- Front right corner post of a welded robot frame; it also carries one side of a valve box and a guard-door catch.
- Datum: the post's lower end, on a 90 mm square foot plate.
- At the top it meets a 90 mm square rail in a flush corner; the rail's centre line is 2,060 mm up and its top 2,105.
- Diagonal braces meet it 1,510 mm up, and level rails 350 and 660 mm up.
- Valve box, on the outer side face: two M6 fixings on the centre line, at 1,692.5 and 1,922.5 mm.
- Catch, on the front face: two M4 fixings 16 mm apart at 1,340 mm, and one M6 on the centre line at 1,386.
- Load: 3 kN down, and 200 N sideways at the top, reversing with every pick. Sway below 1 mm.
- Wiped damp daily; no water may collect inside.
- 40 a year.

Sway decides the section, not strength. Square tube, 90 × 4 mm, has I = 1.64·10⁶ mm⁴. From foot to brace it moves 200·1,510³/(3·200,000·1.64·10⁶) = 0.7 mm. The 3 kN load gives only about 2 MPa.

The material is 304, which welds well and stands damp cleaning without paint. The tube is sawn square at the foot and at 45° at the top, so its outer side is 2,105 mm long and its inner side 2,015. The mitre lets the rail close the tube, and no open end is left to take in water.

The fixings are drilled in a jig. M4 threads are cut straight into the 4 mm wall, where they get more than five turns. M6 would get only four, so those three holes are 9 mm, for blind rivet nuts. All holes go through one wall only. They still open into the closed tube, from which water could not drain, so the rivet nuts must be set in sealant and all five screws put in with threadlocker, which fills their threads. The seams are brushed after welding.

The model, in CadQuery:

```python
"""Box post."""

import cadquery as cq

RIVET_NUTS = {4: (6, 10, 4), 5: (7, 12, 5), 6: (9, 14, 6)}  # body, length and plain depth
FRAME_W, FRAME_H = 1300, 2165
TUBE, TUBE_WALL, TUBE_R = 90, 4, 6
FOOT_Z = 40
FOOT_PLATE_T = 20
CATCH_AT = (605, 1400)
POST_X = (FRAME_W - TUBE) / 2
POST_Z = FOOT_Z + FOOT_PLATE_T
TOP_Z = FRAME_H - TUBE / 2
BOX_H = 485
BOX_Z = FRAME_H - BOX_H / 2
SIDES = (-1, 1)


def box_section(side, wall, corner, length):
    outer = cq.Workplane("XY").rect(side, side).extrude(length).edges("|Z").fillet(corner)
    inner_side = side - 2 * wall
    inner = cq.Workplane("XY").rect(inner_side, inner_side).extrude(length).edges("|Z").fillet(corner - wall)
    return outer.cut(inner)


POST_L = TOP_Z - POST_Z
BOX_ON_POST = [(0, BOX_Z + dz - POST_Z) for dz in (-170, 60)]
CATCH_SEAT = (CATCH_AT[0] - POST_X, CATCH_AT[1] - POST_Z)
CATCH_SCREWS = [(CATCH_SEAT[0] + s * 8, CATCH_SEAT[1]) for s in SIDES]
STRIKE_SCREW = (CATCH_SEAT[0], CATCH_SEAT[1] + 46)

piece = box_section(TUBE, TUBE_WALL, TUBE_R, POST_L + TUBE)

mitre = (
    cq.Workplane("XZ")
    .polyline([
        (-2 * TUBE, POST_L - 2 * TUBE),
        (2 * TUBE, POST_L + 2 * TUBE),
        (-2 * TUBE, POST_L + 2 * TUBE),
    ])
    .close()
    .extrude(TUBE, both=True)
)

# Holes for blind rivet nuts, where a wall is too thin to be tapped.
box_holes = (
    cq.Workplane("YZ", origin=(TUBE / 2, 0, 0))
    .pushPoints(BOX_ON_POST)
    .circle(RIVET_NUTS[6][0] / 2)
    .extrude(-TUBE_WALL)
)
front = cq.Workplane("XZ", origin=(0, -TUBE / 2, 0))
strike_hole = front.pushPoints([STRIKE_SCREW]).circle(RIVET_NUTS[6][0] / 2).extrude(-TUBE_WALL)
catch_holes = front.pushPoints(CATCH_SCREWS).circle(4 / 2).extrude(-TUBE_WALL)

result = piece.cut(mitre).cut(box_holes).cut(catch_holes).cut(strike_hole)
```
